This cover closes the elbow drive of an industrial arm against dust and hose water; 400 are needed a year. The opening's rim is a 127 mm radius round the elbow axis, with a tail that reaches 252 mm back along the arm and tapers to a width of 154 mm near its end. Its M5 threads lie at (120, 0), (77, ±92), (-74, ±105) and (-224, ±64.5), from the axis. Inside, a round cap 149 mm across stands 24 mm above the rim. Its grease inlet at (0, 50) must be reachable with the cover on. Outside, the cover carries a bracket with two M6 screws at (51, 8) and (32, 39), and a conduit clip with one M6 screw at (-9, -100). A moving 38 mm conduit tugs at both.

The cover needs a domed shape, thick places for threads and a stiff rim, so I cast it in A356. Sand casting needs only a pattern and a core box, which suits 400 a year, while a die would have to be paid off over few pieces.

The dome rises 36 mm with a 5 mm wall, which leaves nearly 8 mm over the cap. Under the three M6 threads the wall thickens to 10 mm. They go right through it, so their screws are set in liquid sealant to keep water out. The two bracket bosses hang over the cap and still clear it by about 3 mm.

The rim is faced for a gasket that is squeezed to 0.8 mm. Each of the seven screws goes down a solid column to a 16 mm spot face about 7 mm above the rim, so that the heads press straight on the gasket's land and do not bend the dome. A 20 mm hole over the grease inlet takes a rubber plug. The outside is painted.

CAD program (build123d, mm):

```python
"""Gear cover."""

import math
from collections import namedtuple
from functools import cache
from build123d import *

Bolts = namedtuple("Bolts", "points m length grip kind", defaults=["ISO4762"])
PITCH = {3: 0.5, 4: 0.7, 5: 0.8, 6: 1, 8: 1.25, 10: 1.5, 12: 1.75, 16: 2}
CLEAR = {3: 3.4, 4: 4.5, 5: 5.5, 6: 6.6, 8: 9, 10: 11, 12: 13, 16: 18}
STOCK = 3  # left on cast faces for machining
GASKET = 0.8


def polar(r, angle, x=0, y=0):
    return x + r * math.cos(math.radians(angle)), y + r * math.sin(math.radians(angle))


def grown(circles, by):
    return tuple((x, y, r + by) for x, y, r in circles)


def both_sides(*points):
    return tuple((x, side * y) for x, y in points for side in ((1, -1) if y else (1,)))


COVER_WALL = 5
SPOT_D = 16
MAST_T = 6
MAST_BOLTS = Bolts(((-18, 22), (18, 22)), 6, 16, MAST_T)
EAR_RIM = ((0, 0, 127), (-205, 35, 42), (-212, 0, 40), (-205, -35, 42))  # about the elbow axis
EAR_BOLTS = Bolts(both_sides((120, 0), polar(120, 50), (-74, 105), (-224, 64.5)), 5, 16, 8)
EAR_COVER_TOP, EAR_COVER_H = ((0, 0, 110), (-188, 38, 26), (-196, 0, 26), (-188, -38, 26)), 36
CAP_H = 38
BLANK_HOLE = 20  # in the gear cover, over the cap's grease inlet
COVER_BOSS = 10
CLIP_BOLT = Bolts(((0, 0),), 6, 12, 2.2)


def up(z, x=0, y=0):
    return Pos(x, y, z)


def spin(angle):
    return Rot(0, 0, angle)


J3_INLET = up(CAP_H, 0, 50)
EAR_MAST = up(EAR_COVER_H, 60, 35) * spin(122)
EAR_CONDUIT = spin(85) * up(EAR_COVER_H, -100)
BELOW, ABOVE = (Align.CENTER, Align.CENTER, Align.MAX), (Align.CENTER, Align.CENTER, Align.MIN)
CUT = Mode.SUBTRACT


def spots(place, points):
    return Locations(*(place * Pos(x, y) for x, y in points))


def holes(place, points, d, depth):
    with spots(place, points):
        Cylinder(d / 2, depth, align=BELOW, mode=CUT)


def thread_depth(bolts):
    return bolts.length - bolts.grip + (3 if bolts.kind == "DIN906" else math.ceil(3 * PITCH[bolts.m]) / 2)


def tapped(place, bolts, through=0):
    """Tapped holes under a joint face; a blind one is drilled two pitches deeper."""
    holes(place, bolts.points, bolts.m, through or thread_depth(bolts))
    if not through:
        holes(place, bolts.points, bolts.m - PITCH[bolts.m], thread_depth(bolts) + 2 * PITCH[bolts.m])


def drilled(place, bolts, pocket=0, deep=0):
    """Clearance holes above a joint face, with pockets for the heads."""
    holes(place * up(bolts.grip), bolts.points, CLEAR[bolts.m], bolts.grip)
    if pocket:
        holes(place * up(bolts.grip + deep), bolts.points, pocket, deep)


def disc(place, d, z0, z1, mode=Mode.ADD):
    with Locations(place * up(z0)):
        Cylinder(d / 2, z1 - z0, align=ABOVE, mode=mode)


def arcs(circles):
    """The belt round circles that are listed anticlockwise: start, middle and end of each one's arc."""
    ways = []
    for (x, y, r), (u, v, s) in zip(circles, circles[1:] + circles[:1]):
        ways.append(math.degrees(math.atan2(v - y, u - x) - math.acos((r - s) / math.hypot(u - x, v - y))))
    return [[polar(r, a + (b - a) % 360 * t, x, y) for t in (0, 0.5, 1)] for (x, y, r), a, b in zip(circles, ways[-1:] + ways, ways)]


def belt_round(circles, z=0):
    turns = [[(*p, z) for p in arc] for arc in arcs(circles)]
    return Wire([e for a, b in zip(turns, turns[1:] + turns[:1]) for e in (Edge.make_three_point_arc(*a), Edge.make_line(a[2], b[0]))])


def dome(rim, top, height, wall=0, foot=-STOCK):
    """A cover's bulge, from its rim to its flat top; with a wall, the room under it."""
    wires = []
    for rise, shift in ((0, 0), (0.25, 0.06), (0.5, 0.17), (0.7, 0.32), (0.85, 0.51), (0.95, 0.75), (1, 1)):
        outline = tuple(tuple(a + (b - a) * shift for a, b in zip(c, d)) for c, d in zip(rim, top))
        low = foot - bool(wall)
        wires.append(belt_round(grown(outline, -wall * (1 - shift / 2)), low + (height - wall - low) * rise))
    return Solid.make_loft(wires)


def cover_room(rim, top, height, bolts):
    with BuildPart() as room:
        add(dome(rim, top, height, COVER_WALL))
        with spots(up(-STOCK - 2), bolts.points):
            Cone(11.5, 11.5 + height / 25, height + 5, align=ABOVE, mode=CUT)
    return room.part


def places(place, points):
    return [tuple((place * Pos(p)).position) for p in points]


def clip_bosses(points):
    for x, y, z in points:
        with Locations((x, y, z - COVER_BOSS)):
            Cone(8, 11, COVER_BOSS - COVER_WALL + 1, align=ABOVE, mode=CUT)


@cache
def cover_casting(rim, top, height, bolts, *bosses):
    """Its skin, and the room under it."""
    with BuildPart() as room:
        add(cover_room(rim, top, height, bolts))
        clip_bosses(bosses)
    return dome(rim, top, height), room.part


def machined_cover(casting, bolts, spot=SPOT_D):
    with BuildPart() as cover:
        add(casting[0])
        add(casting[1], mode=CUT)
        split(bisect_by=Plane.XY)
        drilled(up(-GASKET), bolts, spot, 100)
    return cover.part


EAR_COVER = EAR_RIM, EAR_COVER_TOP, EAR_COVER_H, EAR_BOLTS
GEAR_COVER = *EAR_COVER, *places(EAR_MAST, MAST_BOLTS.points), tuple(EAR_CONDUIT.position)
BLANK_FACE = up(EAR_COVER_H, *tuple(J3_INLET.position)[:2])


@cache
def make_gear_cover():
    with BuildPart() as cover:
        add(machined_cover(cover_casting(*GEAR_COVER), EAR_BOLTS))
        tapped(EAR_MAST, MAST_BOLTS, COVER_BOSS)
        tapped(EAR_CONDUIT, CLIP_BOLT, COVER_BOSS)
        disc(BLANK_FACE, BLANK_HOLE, -COVER_WALL, 0, CUT)
    return cover.part


result = make_gear_cover()
```
